This is the chest and belly skin of an indoor reception robot, 150 a year. Heights run from the floor, depths forward from the neck axis. A touch glass, 236 x 141 x 2 mm, is bonded on with its front centre 108 mm forward and 1,303 mm high, leaning back 13 degrees; a picture 223 mm wide must show through, and a flat 20 mm tail leaves the glass's lower border to the rear. Presses reach 10 N. In the neck axis' plane the skin meets a rear half. Arm hubs, 74 mm round, turn at 1,341 mm height, and the arms' flat faces pass 165.5 mm from the middle. A 102 mm plate turns in the neck, with the head's underside at 1,413 mm. Two 18 mm sonar heads sit 40 mm apart at 1,115 mm, and a 7 mm microphone at 1,387 mm. The leg shell ends at 884 mm, and its top must be hidden. Two ribs, at 905 and 1,050 mm, and a stay at each shoulder are bonded inside the skin and screwed to the frame.

This is a large open shape with one free side, at 150 a year: vacuum forming in ABS over a plug fits it, followed by routing, drilling and paint. A 3.5 mm sheet leaves a wall of about 2.5 mm.

To leave the plug, the sides must open toward the seam. They are flats, 160 mm from the middle at the seam, and fall away at 3 degrees. The arms' flat faces therefore have 5.5 mm at the seam and more ahead of it.

A raised hood carries the glass at its angle. Its window is 226 mm wide, which leaves a bonding land of 5 mm at the sides and about 6 above and below. A 30 mm notch in the lower edge passes the tail and stays behind the glass.

The neck hole is 108 mm and the shoulder holes 79 mm, for 3 and 2.5 mm of running gap. A collar ends at 1,410 mm, 3 mm under the head. The hem dips from 880 mm at the sides to 788 in the middle and covers the legs' top.

The model, in FreeCAD:

```python
"""Front torso. z runs up from the floor; the front faces -y, and the neck axis stands at y = -11."""

import math
import FreeCAD as App
import Part
from FreeCAD import Vector

SIDES = (1, -1)
UPPER_Y = -11  # plane of the shoulder and neck axes, and of the torso's seam
SHOULDER_Z = 1341
FORMED_WALL = 2.5
BOND = 0.2
HIPS = ((770, 160, -90, 84, 2.6), (800, 163, -104, 96, 2.6), (845, 166, -121, 114, 2.6), (890, 164, -129, 128, 2.6), (930, 153, -123, 124, 2.6), (962, 137, -111, 112, 2.6), (990, 115, -93, 94, 2.6), (1010, 96, -77, 77, 2.6))
TORSO = ((960, 115, -94, 95, 2.6), (1020, 112, -93, 94, 2.5), (1060, 110, -92, 93, 2.5), (1110, 111, -93, 92, 2.4), (1155, 116, -99, 92, 2.3), (1200, 128, -108, 93, 2.3), (1240, 147, -112, 93, 2.7),
         (1285, 163, -108, 93, 3.4), (1335, 171, -99, 91, 3.8), (1370, 171, -90, 83, 3.8), (1390, 163, -80, 72, 3.6), (1401, 137, -73, 61, 3), (1408, 84, -67, 48, 2.3))
TORSO_TOP, CHEST_X, DRAFT, SEAM = 1407, 160, 3, 0.6  # flat under the head, the flats that the arms run on, their draft, the gap between the halves
COLLAR_D, COLLAR_TOP = 122, 1410
FRONT_HEM = ((0, 788), (25, 797), (56, 823), (88, 846), (118, 866), (145, 877), (175, 880))  # x, z
SCREEN_Y = -119
SCREEN_Z = 1303
SCREEN_TILT = 13
GLASS_T = 2
HOOD_W, HOOD_H, HOOD_R = 246, 153, 4
HOOD_FACE = GLASS_T + BOND  # behind the front of the glass
HOOD_FOOT = (-35, 253, 1213, 1386)  # y, width, lower and upper z where the hood starts inside the chest
WAIST_SONAR_Z = 1115
SONAR_PITCH = 40
MIC_Z = 1387
SONAR_D = 18
ARM_HUB_D = 74
SHOULDER_HOLE, NECK_HOLE = ARM_HUB_D + 5, 108
MIC_D = 7
SCREEN_WINDOW = (226, 125, 4.5)
TAIL_NOTCH = (30, 5)
SKIN_STEP, ARC_POINTS = 15, 6  # step between a skin's sections, points on each of a section's six arcs
UPRIGHT = App.Rotation(Vector(1, 0, 0), 90)  # a profile seen from the front


def blend(rows, at):
    """The row at a place along the first column, on curves that pass through the given rows and never overshoot them."""
    k = max(0, min(len(rows) - 2, sum(r[0] <= at for r in rows) - 1))
    rate = lambda i: [(v - u) / (rows[i + 1][0] - rows[i][0]) for u, v in zip(rows[i], rows[i + 1])]
    slope = lambda i: [2 * p * q / (p + q) if p * q > 0 else 0 for p, q in zip(rate(max(i - 1, 0)), rate(min(i, len(rows) - 2)))]
    h = rows[k + 1][0] - rows[k][0]
    t = (at - rows[k][0]) / h
    return [(1 + 2 * t) * (1 - t) ** 2 * a + t * (1 - t) ** 2 * h * p + t * t * (3 - 2 * t) * b + t * t * (t - 1) * h * q for a, b, p, q in zip(rows[k], rows[k + 1], slope(k), slope(k + 1))]


def even(rows, step):
    """Rows at even steps along the outline: a loft through uneven sections bulges."""
    run = [0]
    for a, b in zip(rows, rows[1:]):
        run.append(run[-1] + math.hypot(b[0] - a[0], max(abs(v - u) for u, v in zip(a[1:], b[1:]))))
    count, along = round(run[-1] / step), [(s, *row) for s, row in zip(run, rows)]
    return [blend(along, run[-1] * k / count)[1:] for k in range(count + 1)]


def oval(turn, fullness):
    """A point of the unit section, so many radians round from the back."""
    u, v, r = -math.sin(turn), math.cos(turn), 1.0
    for _ in range(6):
        r -= (abs(r * u) ** fullness + (r * v) ** 2 - 1) * r / (fullness * abs(r * u) ** fullness + 2 * (r * v) ** 2)
    return r * u, r * v


def torso_point(row, turn):
    z, width, front, back, fullness = row
    u, v = oval(turn, fullness)
    return Vector(width * u, UPPER_Y + v * (back - UPPER_Y if v > 0 else UPPER_Y - front), z)


def spline(points, start, end):
    """A cubic through points at parameters 0, 1, 2..., with the given derivatives at its ends."""
    last = len(points) - 1
    rates = [start] * last + [end]
    for _ in range(40):
        for i in range(1, last):
            rates[i] = ((points[i + 1] - points[i - 1]) * 3 - rates[i - 1] - rates[i + 1]) * 0.25
    third = 1 / 3
    poles = [points[0], points[0] + start * third]
    poles += [(points[i] + rates[i] * third) * 2 - points[i + 1] + rates[i + 1] * third for i in range(1, last)]
    poles += [points[last] - end * third, points[last]]
    curve = Part.BSplineCurve()
    curve.buildFromPolesMultsKnots(poles, [4] + [1] * (last - 1) + [4], [float(i) for i in range(last + 1)], False, 3)
    return curve.toShape()


def skin(rows, inset=0):
    """A smooth solid through a table of rows; with an inset, the same surface moved that far inward."""
    each = ARC_POINTS
    count, sections = 6 * each, []
    grid = [[torso_point(row, math.tau * k / count) for k in range(count)] for row in even(rows, SKIN_STEP)]
    for i, ring in enumerate(grid):
        below, over = grid[max(i - 1, 0)], grid[min(i + 1, len(grid) - 1)]
        spots = [p - (ring[(k + 1) % count] - ring[k - 1]).cross(over[k] - below[k]).normalize() * inset for k, p in enumerate(ring)]
        if i in (0, len(grid) - 1):  # flat ends
            level = sum(q.z for q in spots) / count
            spots = [Vector(p.x, p.y, level) for p in spots]
        way = lambda k: (spots[(k + 1) % count] - spots[k - 1]) * (2 / 3) - (spots[(k + 2) % count] - spots[k - 2]) * (1 / 12)
        arcs = [spline((spots + spots)[k : k + each + 1], way(k), way((k + each) % count)) for k in range(0, count, each)]
        sections.append(Part.Wire(arcs))
    return Part.makeLoft(sections, True, False, False, 8)


def both_sides(points):
    return [(-p[0], *p[1:]) for p in points[:0:-1]] + list(points)


def above(edge, y):
    """All that lies above a seam line (x, z), from y to the front."""
    points = [Vector(x, y, z) for x, z in edge]
    line = Part.BSplineCurve()
    line.interpolate(points)
    rest = Part.makePolygon([points[-1], Vector(points[-1].x, y, 1700), Vector(points[0].x, y, 1700), points[0]])
    return Part.Face(Part.Wire([line.toShape()] + rest.Edges)).extrude(Vector(0, -300 - y, 0))


def rounded_rectangle(width, height, radius, placement):
    x, y = width / 2, height / 2
    a, b = x - radius, y - radius
    k = radius * math.sqrt(0.5)
    wire = Part.Wire([
        Part.LineSegment(Vector(-a, -y, 0), Vector(a, -y, 0)).toShape(),
        Part.Arc(Vector(a, -y, 0), Vector(a + k, -b - k, 0), Vector(x, -b, 0)).toShape(),
        Part.LineSegment(Vector(x, -b, 0), Vector(x, b, 0)).toShape(),
        Part.Arc(Vector(x, b, 0), Vector(a + k, b + k, 0), Vector(a, y, 0)).toShape(),
        Part.LineSegment(Vector(a, y, 0), Vector(-a, y, 0)).toShape(),
        Part.Arc(Vector(-a, y, 0), Vector(-a - k, b + k, 0), Vector(-x, b, 0)).toShape(),
        Part.LineSegment(Vector(-x, b, 0), Vector(-x, -b, 0)).toShape(),
        Part.Arc(Vector(-x, -b, 0), Vector(-a - k, -b - k, 0), Vector(-a, -y, 0)).toShape(),
    ])
    return wire.transformed(placement.toMatrix())


SCREEN = App.Placement(Vector(0, SCREEN_Y, SCREEN_Z), App.Rotation(Vector(1, 0, 0), 90 - SCREEN_TILT))  # front of the glass


def hood(inset):
    y, width, low, high = HOOD_FOOT
    foot = App.Placement(Vector(0, y, (low + high) / 2), UPRIGHT)
    face = SCREEN * App.Placement(Vector(0, 0, -HOOD_FACE), App.Rotation())
    body = Part.makeLoft([
        rounded_rectangle(width - 2 * inset, high - low - 2 * inset, 2 * HOOD_R - inset, foot),
        rounded_rectangle(HOOD_W - 2 * inset, HOOD_H - 2 * inset, 2 * HOOD_R - inset, face),
    ], True, True)
    if inset:
        room = Part.makeBox(400, 400, 50, Vector(-200, -200, -HOOD_FACE - inset))
        body = body.cut(room.transformed(SCREEN.toMatrix()))
    front = min(body.Faces, key=lambda f: f.CenterOfMass.y)
    return body.makeFillet(HOOD_R - inset, front.Edges)


def flats(inset, top=TORSO_TOP):
    """The room between the torso's flats, which fall away from the seam to the front."""
    depth = 150
    fall = depth * math.tan(math.radians(DRAFT))
    x, high = CHEST_X - inset, top - inset
    low = high - 700
    return Part.makeWedge(-x + fall, UPPER_Y - depth, low + fall, low, -x, x - fall, UPPER_Y, high - fall, high, x)


def chest_body(inset=0):
    return skin(HIPS, inset).fuse(skin(TORSO, inset)).common(flats(inset))


def collar(inset):
    body = Part.makeCone(COLLAR_D / 2 + 5 - inset, COLLAR_D / 2 - inset, 16, Vector(0, UPPER_Y, COLLAR_TOP - 16))
    body = body.rotated(Vector(0, UPPER_Y, 0), Vector(0, 0, 1), 45)  # seam line to the back
    return body.common(flats(inset, COLLAR_TOP))


def front_body(inset=0):
    chest, cover = chest_body(inset), hood(inset)
    body = chest.fuse(cover)
    # the edges where the hood comes out of the chest lie on the skins of both
    joint = []
    for e in body.Edges:
        middle = Part.Vertex(e.valueAt((e.FirstParameter + e.LastParameter) / 2))
        if all(middle.distToShape(s.Shells[0])[0] < 0.01 for s in (chest, cover)):
            joint.append(e)
    return body.makeFillet(HOOD_R + inset, joint).fuse(collar(inset))


def skin_plane(rows, z, degrees):
    """The point and the outward normal of a skin at a height, so many degrees round from the front."""
    rows = even(rows, SKIN_STEP)
    spot = lambda up, along: torso_point(blend(rows, z + up), math.radians(180 + degrees + along))
    normal = (spot(0, 0.5) - spot(0, -0.5)).cross(spot(1, 0) - spot(-1, 0)).normalize()
    return spot(0, 0), normal


def sonar_pair(rows, z, degrees):
    half = math.degrees(math.asin(SONAR_PITCH / 2 / blend(rows, z)[1]))
    return [skin_plane(rows, z, degrees + side * half) for side in SIDES]


WAIST_SONAR_PLANES = sonar_pair(TORSO, WAIST_SONAR_Z, 0)
MIC_PLANE = skin_plane(TORSO, MIC_Z, 0)


def skin_hole(plane, diameter):
    spot, normal = plane
    return Part.makeCylinder(diameter / 2, 12, spot - normal * 6, normal)


def torso_half(body, hem):
    """The wall, the hem, and half of the holes for neck and shoulders."""
    half = body().common(above(both_sides(hem), UPPER_Y - SEAM / 2))
    half = half.cut(body(FORMED_WALL))
    half = half.cut(Part.makeCylinder(NECK_HOLE / 2, 16, Vector(0, UPPER_Y, COLLAR_TOP - 8)))
    for s in SIDES:
        half = half.cut(Part.makeCylinder(SHOULDER_HOLE / 2, 16, Vector(s * (CHEST_X - 8), UPPER_Y, SHOULDER_Z), Vector(s, 0, 0)))
    return half


def screen_window():
    """The window in the hood, seen from the front, with the notch for the touch glass's tail."""
    middle = SCREEN.multVec(Vector(0, 0, -HOOD_FACE - FORMED_WALL / 2))
    back = middle.y + 18
    window = rounded_rectangle(*SCREEN_WINDOW, App.Placement(Vector(0, back, middle.z), UPRIGHT))
    notch = rounded_rectangle(TAIL_NOTCH[0], 2 * TAIL_NOTCH[1], SCREEN_WINDOW[2], App.Placement(Vector(0, back, middle.z - SCREEN_WINDOW[1] / 2), UPRIGHT))
    return [Part.Face(wire).extrude(Vector(0, -36, 0)) for wire in (window, notch)]


shell = torso_half(front_body, FRONT_HEM)
for tool in screen_window():
    shell = shell.cut(tool)
for plane in WAIST_SONAR_PLANES:
    shell = shell.cut(skin_hole(plane, SONAR_D))
shell = shell.cut(skin_hole(MIC_PLANE, MIC_D))

result = shell
Part.show(result)
```
